- Front leg of a 92 g walking toy, which also carries an 11 g pincer ahead of it; 200,000 a year.
- Datum: midway between the leg link's two Ø3.0 pegs, which stand 7.0 mm apart, one above the other. The hand goes on and off them by hand.
- The pegs rise 5.9 mm from the link's pad; Ø4.2 collars fill their first 1.4 mm.
- Floor contact 3.8 forward and 29.4 below, through a cap with a Ø3.6 socket, 6.2 deep, mouth 21.6 below.
- Pincer: a snap eye for a Ø3.0 upright bar, 2.9 mm thick in all (1.0 above the datum and 1.9 below), 9.6 forward, drooping 5°. It swings about 55° and stays put.
- In the toy's other forms the same gripping end enters a 3.2 mm slot and holds a Ø3.0 bar there, in its lower eye. A 1.4 mm lug on the back of the leg, 11 mm below that eye, then sits in a second slot, 1.6 mm wide.
- Load: the whole weight, 0.9 N, on this foot.

The 3.2 mm slot sets the gripping end: two fingers 3.0 mm thick, while the fist itself is 5.8 mm. That difference leaves 1.4 mm on each side, and the pegs' collars fill it on the link's side.

Each finger has an eye 0.09 mm tight on its Ø3.0 peg. The jaws close by only 0.1 mm, and a 1.6 mm slit between the fingers lets them spring, so the hand comes off without a tool.

For the pincer there is a window 3.1 mm high, crossed by a Ø3.0 bar. The 2.9 mm eye has 0.2 mm of play there and can't tilt far, and the window leans by the 5° wanted.

The leg tapers down to a Ø3.6 peg for the cap. ABS suits the snaps. The mould parts at the middle plane, through bar and peg, and pockets from the inner side core most of the thick fist against sinking. Above the upper finger it stays solid, about 3.5 mm through, which is twice the walls round the pockets, and it can sink there. Running the fingers' 3.0 mm thickness on to the top edge would thin that lump.

The model, in CadQuery:

```python
"""Right hand, which is the front leg. X runs forward, Y up and Z outward from the leg link; the origin is midway between the pegs, halfway through the fist."""

import math
import cadquery as cq

RIGHT, LEFT = 1, -1
SIDES = (RIGHT, LEFT)
WALL = 1.6
DRAFT = 1.0
PLAY = 0.2  # running fits
GRIP = 0.09  # on the diameter, in springy clips
SHORT_BARB = 0.1
FINGER_FLARE = 7  # of a clip's mouth, between the hand's fingers
LINK_PEG_D = 3.0
LINK_PEG_SPAN = 7.0
WRIST_SLOT = 3.2
HAND_T, KNUCKLE_PLATE_T = 5.8, 0.9
FINGER_T, FINGER_ZONE, FINGER_SLIT_END, FINGER_SLIT_W = WRIST_SLOT - PLAY, (-4, 2.3, -8, 6), 1.3, 1.6
HAND_LUG_AT, HAND_LUG_D, HAND_LUG_T = (1.9, -14.5), 3.4, 1.4
FIST = [(10.6, -7.5), (11.2, -1.6), (11.2, 4.9, 2.5), (6.1, 7.6), (1.4, 9.2, 3), (-3.2, 6.4, 1), (-3.2, -6.3, 0.8), (1.2, -6.3), (2.8, -7.5)]
HAND_SECTIONS = [(-6.5, 1.5, 10.6, 2.8), (-11, 1.7, 9.6, 2.8), (-16, 1.8, 8, 2.5), (-21, 1.7, 6, 2.1)]  # level, rear, front, half thickness
KNUCKLE_PLATES = ([(3.4, -1.7), (10, -2.3), (9.2, -9), (7, -15), (4.2, -15), (4.8, -9)], [(3.4, 2.2), (10, 1.6), (10, 4.2), (4.4, 7)])
HAND_POCKETS = ([(3.4, -2.6), (9.4, -3.2), (8.1, -10.5), (5.2, -19, 0.6), (3.4, -19, 0.6)], [(3.4, 3), (9.4, 2.4), (9.4, 4.2), (3.4, 7)])
FOOT_AT = (3.8, -29.4)
FOOT_PEG_D = 3.6
HIP_BAR_AT, HIP_BAR_D, HIP_DROOP, HIP_T = 9.6, 3.0, 5, 2.0
HIP_RIM_H = 0.9


def slope(degrees):
    return math.tan(math.radians(degrees))


def polar(r, degrees, about=(0, 0)):
    return (about[0] + r * math.cos(math.radians(degrees)), about[1] + r * math.sin(math.radians(degrees)))


def bearing(a, b):
    return math.degrees(math.atan2(b[1] - a[1], b[0] - a[0]))


def strip(a, b, width, r=0):
    """The outline of a band from a to b."""
    turn = bearing(a, b)
    return [(*polar(width / 2, turn + off, end), r) for end, off in ((a, -90), (b, -90), (b, 90), (a, 90))]


def slot(a, b, width):
    turn = bearing(a, b)
    return strip(polar(-width / 2, turn, a), polar(width / 2, turn, b), width, width / 2)


def outline(corners, z=0.0, inset=0.0):
    """The wire of an outline with rounded corners, set in by inset, at height z."""
    points = [cq.Vector(c[0], c[1], z) for c in corners]
    count = len(points)
    hand = math.copysign(1, sum(points[k - 1].cross(points[k]).z for k in range(count)))
    ways = [(points[(k + 1) % count] - points[k]).normalized() for k in range(count)]
    inward = [cq.Vector(-w.y, w.x, 0) * hand for w in ways]
    turns = [math.atan2(ways[k - 1].cross(ways[k]).z, ways[k - 1].dot(ways[k])) * hand for k in range(count)]
    points = [p + (inward[k - 1] + inward[k]) * (inset / (1 + math.cos(turns[k]))) for k, p in enumerate(points)]
    radii = [max(c[2] - math.copysign(1, t) * inset, 0.15) if len(c) > 2 and c[2] else 0 for c, t in zip(corners, turns)]
    reach = [r * math.tan(abs(t) / 2) for r, t in zip(radii, turns)]
    for k in range(count):
        room, wanted = (points[k] - points[k - 1]).Length, reach[k - 1] + reach[k]
        if wanted > room + 1e-6:
            reach[k - 1], reach[k] = (0.9 * room * v / wanted for v in (reach[k - 1], reach[k]))
    edges = []
    for k, p in enumerate(points):
        start, end = p - ways[k - 1] * reach[k], p + ways[k] * reach[k]
        if reach[k]:
            edges.append(cq.Edge.makeTangentArc(start, ways[k - 1], end))
        onward = points[(k + 1) % count] - ways[k] * reach[(k + 1) % count]
        if (onward - end).Length > 1e-5:
            edges.append(cq.Edge.makeLine(end, onward))
    return cq.Wire.assembleEdges(edges)


def tiers(corners, levels):
    """One outline taken through levels (z, inset): drafted walls and chamfers."""
    return cq.Workplane(obj=cq.Solid.makeLoft([outline(corners, z, inset) for z, inset in levels], True))


def clip(at, bar_d, depth, barb, flare, reach=5.0):
    """The cutter for a tight eye for a bar, with a flared mouth towards -X that snaps over it."""
    throat, waist = bar_d / 2 - barb, math.sqrt(bar_d * barb - barb * barb) + 0.3
    side = [(0, throat), (-waist, throat), (-reach, throat + (reach - waist) * slope(flare))]
    mouth = side + [(x, -y) for x, y in reversed(side)]
    plane = cq.Workplane("XY", origin=(*at, -depth / 2))
    eye = plane.circle((bar_d - GRIP) / 2).extrude(depth)
    return plane.polyline(mouth).close().extrude(depth).union(eye)


def make_right_hand():
    half = HAND_T / 2
    foot_x, foot_y = FOOT_AT
    bar = (HIP_BAR_AT, 0)
    hand = tiers(FIST, [(-half, 0.7), (0.7 - half, 0.05), (0, 0), (half - 1, 0.05), (half, 1)])
    sections = [
        outline([(rear, 0), (rear + 0.3, h, 1), (front - 0.6, h, 1.8), (front, 0), (front - 0.6, -h, 1.4), (rear + 0.3, -h, 1)], -y)
        for y, rear, front, h in HAND_SECTIONS
    ]
    hand = hand.union(cq.Workplane(obj=cq.Solid.makeLoft(sections)).rotate((0, 0, 0), (1, 0, 0), 90))
    for plate in KNUCKLE_PLATES:
        hand = hand.union(tiers(plate, [(half - 1, 0), (half + KNUCKLE_PLATE_T - 0.6, 0.05), (half + KNUCKLE_PLATE_T, 0.6)]))
    foot_root = HAND_SECTIONS[-1][0] + 1
    foot_peg = (
        cq.Workplane("XZ", origin=(foot_x, foot_root, 0))
        .circle(FOOT_PEG_D / 2)
        .extrude(foot_root - foot_y - 1.6)
        .faces("<Y")
        .chamfer(0.6)
    )
    hand = hand.union(foot_peg)
    hand = hand.union(cq.Workplane("XY").moveTo(*HAND_LUG_AT).circle(HAND_LUG_D / 2).extrude(HAND_LUG_T / 2, both=True))

    # the fingers are thin enough for the 3.2 mm slot, where the lower eye takes the bar; on the leg link, each eye takes a peg
    x0, x1, y0, y1 = FINGER_ZONE
    for way in SIDES:
        hand = hand.cut(
            cq.Workplane("XY", origin=(0, 0, way * FINGER_T / 2))
            .moveTo((x0 + x1) / 2, (y0 + y1) / 2)
            .rect(x1 - x0, y1 - y0)
            .extrude(way * (HAND_T - FINGER_T / 2))
        )
    for way in SIDES:
        hand = hand.cut(clip((0, way * LINK_PEG_SPAN / 2), LINK_PEG_D, HAND_T, SHORT_BARB, FINGER_FLARE))
    hand = hand.cut(tiers(slot((-5, 0), (FINGER_SLIT_END, 0), FINGER_SLIT_W), [(-half, -0.05), (0, 0), (half, -0.05)]))

    # window and bar for the pincer's hip plate with its rim
    gap = HIP_T + HIP_RIM_H + PLAY
    middle = polar(-HIP_RIM_H / 2, 90 - HIP_DROOP, bar)
    window = strip(polar(-5.9, -HIP_DROOP, middle), polar(4, -HIP_DROOP, middle), gap)
    hand = hand.cut(tiers(window, [(-half, -0.05), (0, 0), (half, -0.05)]))
    upright = cq.Plane(origin=(*middle, 0), xDir=(0, 0, 1), normal=(*polar(1, 90 - HIP_DROOP), 0))
    hand = hand.union(cq.Workplane(upright).circle(HIP_BAR_D / 2).extrude(gap / 2 + 0.3, both=True))

    # cored from the inner side
    top = half - WALL - 0.2
    for pocket in HAND_POCKETS:
        hand = hand.cut(tiers(pocket, [(-half, 0), (top, (top + half) * slope(DRAFT))]))
    return hand


result = make_right_hand()
```
